- Upper cover over the rear beam and power wiring of a spraying drone. A tray closes it from below.
- Datum: centre of the beam, 50 mm long fore and aft and 64 mm high. x points aft.
- Beam: two M4 threads in its top face at x 8, 62 mm left and right.
- Tray: its rim lies at mid-height of the beam. It runs from x −22 to 100, 135 mm to each side at the beam and 112 mm at the aft end. Two screw lugs for 2.9 mm screws sit at x 76, 126 mm to each side.
- Wiring reaches x 90, 95 mm to each side, about 15 mm above the rim.
- Antennas stand on the beam from 145 mm outward.
- No load but air, rain, hose water and handling. Sun to 45 °C.
- The harness is plugged in from above before this goes on.
- 30,000 a year.

It is a light cover with a curved outline, needed 30,000 times a year, so it is injection moulded. PC-ABS is tough enough for knocks in handling.

The shell is an open cup 62 mm high with a 2.5 mm wall. Its rim copies the tray's, and its sides lean inward toward the roof, so it leaves the mould freely and sheds water. The roof edges are rounded by 8 mm. The sides and the forward end are cut away so that the cup straddles the beam.

Two wells go down from the roof to the beam's top face. They let short M4 screws clamp a 2.5 mm floor straight onto metal, where long screws from the roof would bend it. The wells widen upward for draft.

Near the aft end, two lugs 3 mm thick lie on the tray's lugs and take thread-forming screws from above. Four screws release the hood for access to the plugs.

CAD program (build123d, mm):

```python
"""Tail hood. The origin is the beam's centre, but x points forward here, against the brief's: the aft end is at x = -100."""

import math
from build123d import *

DRAFT = 1.5
INSIDE_R = 1.2
CLEAR = {3: 3.4, 4: 4.5, 5: 5.5, 6: 6.6}
LUG_W = 5.8
CROSS_W = 50
CROSS_H = 64
SHELL_WALL, SHELL_R, SHELL_SCREW = 2.5, 8, (-8, 62)
TAIL_HOOD = [(0, 22, -100, 135, 112), (38, 21, -94, 133, 108), (62, 10, -70, 112, 94)]
UP = (Align.CENTER, Align.CENTER, Align.MIN)
DOWN = (Align.CENTER, Align.CENTER, Align.MAX)
CUT = Mode.SUBTRACT
SIDES = (1, -1)


def tan(angle):
    return math.tan(math.radians(angle))


def outline(points, plane=Plane.XY):
    """A closed outline through corners (x, y) or (x, y, radius)."""
    with BuildSketch(plane) as sketch:
        Polygon(*[p[:2] for p in points], align=None)
        for x, y, radius in (p for p in points if len(p) == 3):
            fillet(sketch.vertices().sort_by_distance((x, y, 0))[0], radius)
    return sketch.sketch


def boss(d, height, draft=DRAFT, mode=Mode.ADD):
    """A drafted round, d across where it starts; a negative height points down."""
    Cone(d / 2, d / 2 - abs(height) * tan(draft), abs(height), align=UP, rotation=(180 * (height < 0), 0, 0), mode=mode)


def pad(length, width, radius, height, draft=DRAFT, mode=Mode.ADD):
    """A drafted rectangle with round corners; a negative height points down."""
    with BuildPart(mode=Mode.PRIVATE) as block:
        with BuildSketch():
            RectangleRounded(length, width, radius) if radius else Rectangle(length, width)
        extrude(amount=abs(height), taper=draft)
    add(block.part, rotation=(180 * (height < 0), 0, 0), mode=mode)


def bore(d, depth):
    """A hole down from the face; it starts a little above, for faces that slope."""
    with Locations((0, 0, 1)):
        Cylinder(d / 2, depth + 1, align=DOWN, mode=CUT)


def gate_land(x, width, z=0, y=0, height=2.2):
    """A small flat without draft at the piece's end, where the runner is cut off."""
    with Locations((x - math.copysign(0.5, x), y, z)):
        Box(1, width, height, align=UP)


def at_height(points, z):
    return [Pos(x, y, z) for x, y in points]


def shell_plan(row, inset=0, z=None):
    height, rear, front, wide, narrow = row
    half = [(rear - inset, wide - inset, 12 - inset), (0.4 * front, wide - inset, 40 - inset), (front + inset, narrow - 0.75 * inset, 16 - inset)]
    return outline(half + [(x, -y, r) for x, y, r in half[::-1]], Plane.XY.offset(height if z is None else z))


def shell_lugs(rows):
    """Screws on the rim that join hood and tray."""
    _, _, front, wide, narrow = rows[0]
    return [(0.75 * front - 1, s * (wide + (narrow - wide) * 0.35 / 0.6 + 4.5)) for s in SIDES]


def rounded_loft(plans, radius):
    with BuildPart() as body:
        loft(plans, ruled=True)
        fillet([edge for edge in body.edges().filter_by(Plane.XY) if edge.center().Z > 1], radius)
    return body.part


def shell(rows, lug_height, lug_hole):
    """A faceted cup, open at z = 0, that straddles a cross beam and is screwed to it through two wells."""
    top = rows[-1][0]
    below = SHELL_WALL / (top - rows[1][0])
    roof = [a + (b - a) * below for a, b in zip(rows[2], rows[1])]
    with BuildPart() as cup:
        add(rounded_loft([shell_plan(row) for row in rows], SHELL_R))
        with Locations([(x, y - math.copysign(3, y)) for x, y in shell_lugs(rows)]):
            pad(LUG_W, 13, 2.7, lug_height)
        gate_land(rows[0][2], 9)
        add(rounded_loft([shell_plan(rows[0], SHELL_WALL), shell_plan(rows[1], SHELL_WALL, rows[1][0] - 1), shell_plan(roof, 1.3 * SHELL_WALL)], SHELL_R - SHELL_WALL), mode=CUT)
        with Locations((10, 0)):
            pad(CROSS_W + 22, 400, 0, CROSS_H / 2, mode=CUT)
        with Locations([(SHELL_SCREW[0], s * SHELL_SCREW[1], CROSS_H / 2) for s in SIDES]):
            boss(13, top - 1 - CROSS_H / 2, -1)
            fillet(cup.edges(Select.NEW), INSIDE_R)
            with Locations((0, 0, SHELL_WALL)):
                boss(9, top, -1, CUT)
                bore(CLEAR[4], SHELL_WALL)
        with Locations(at_height(shell_lugs(rows), lug_height)):
            bore(lug_hole, lug_height)
    return cup.part


with BuildPart() as hood:
    add(shell(TAIL_HOOD, 3, CLEAR[3]))

result = hood.part
```
